Between a motor's aluminium housing and the plastic cap over its power lead, something must keep water out and stop the cores from chafing on the metal. Datum: the cap's middle on the flat housing; "behind" is away from the shaft end.

- Cap: 29 mm long. It leaves a gap 0.8 high and 22.6 wide over the flat.
- Housing window: a slot 17 x 4 mm, lying across the motor, 10.7 behind the datum. The wall there is 2 thick in the middle and, because the bore is round, 2.8 at the outer cores.
- Four cores, each 2 mm thick, pass the window at 6.5 and 1 either side of the middle. They must stay in these places, because coil joints lie between them inside.
- A steel key in a slot 8 x 3 mm, 4 in front of the datum, has to be covered too. It stands 0.15 proud.
- Warm, some oil, IP54. 30,000 a year.

A flat gasket would seal the cap but leave four cores on the edge of a metal slot. I add a collar, and then it has to be moulded: NBR, pressed in a shut mould.

The sheet is 28.6 x 22 mm and 1 mm thick. In the 0.8 mm gap it is squeezed by 20%, and it covers the key's slot as well. The collar fills the 17 x 4 mm window and reaches 2 mm into the wall.

The outer cores each have a round 2 mm hole. The two inner ones lie only 2 mm apart and touch, so they share one slot, 4 x 2 mm; a wall between them would have no thickness. About 1 mm of rubber remains between every core and the metal, as deep as the collar reaches. At the outer cores the wall's last 0.8 mm is bare, but the collar holds them 1 mm clear of it. The mould parts at the face that lies on the housing.

CAD program (FreeCAD, mm):

```python
"""Cap gasket. Its collar lines the housing's window, and holds each core in its lane."""

import math

import FreeCAD as App
import Part
from FreeCAD import Vector

DRAFT = 1
SHEET_T = 0.5
SHEETS = 100
STACK_L = SHEETS * SHEET_T
STACK_AT = 20.5
STACK_END = STACK_AT + STACK_L
TERMINAL_H = 7.6
BOARD_T = 1.6
RING_BOARD_AT = STACK_END + TERMINAL_H
CAP_AT = 70
CAP_L = 29
GASKET_T = 1
GASKET_W = 22
GASKET_COLLAR_L = 2
WINDOW_AT = RING_BOARD_AT + BOARD_T + 1
WINDOW_L = 17
WINDOW_W = 4
CORE_LANES = (-6.5, -1, 1, 6.5)  # U, V, W and earth across the window
CORE_WIRE_D = 2

window = WINDOW_AT - CAP_AT


def slot(y0, y1, r, z):
    """Slot along y at the window, with its end arcs centred on y0 and y1."""
    a = Vector(window + r, y0, z)
    b = Vector(window + r, y1, z)
    c = Vector(window - r, y1, z)
    d = Vector(window - r, y0, z)
    return Part.Wire([
        Part.LineSegment(a, b).toShape(),
        Part.Arc(b, Vector(window, y1 + r, z), c).toShape(),
        Part.LineSegment(c, d).toShape(),
        Part.Arc(d, Vector(window, y0 - r, z), a).toShape(),
    ])


length = CAP_L - 0.4
plate = Part.makeBox(length, GASKET_W, GASKET_T, Vector(-length / 2, -GASKET_W / 2, 0))
plate = plate.makeFillet(1, [e for e in plate.Edges if e.BoundBox.ZLength > GASKET_T / 2])

end = (WINDOW_L - WINDOW_W) / 2
inset = GASKET_COLLAR_L * math.tan(math.radians(DRAFT))
collar = Part.makeLoft(
    [
        slot(-end, end, WINDOW_W / 2 - inset, -GASKET_COLLAR_L),
        slot(-end, end, WINDOW_W / 2, 0),
    ],
    True,
    True,
)
gasket = plate.fuse(collar).removeSplitter()

cores = [
    Part.makeCylinder(CORE_WIRE_D / 2, 2 * GASKET_COLLAR_L, Vector(window, y, -GASKET_COLLAR_L))
    for y in (CORE_LANES[0], CORE_LANES[3])
]
middle = Part.Face(slot(CORE_LANES[1], CORE_LANES[2], CORE_WIRE_D / 2, -GASKET_COLLAR_L))
cores.append(middle.extrude(Vector(0, 0, 2 * GASKET_COLLAR_L)))
gasket = gasket.cut(cores).removeSplitter()

result = gasket
Part.show(result)
```
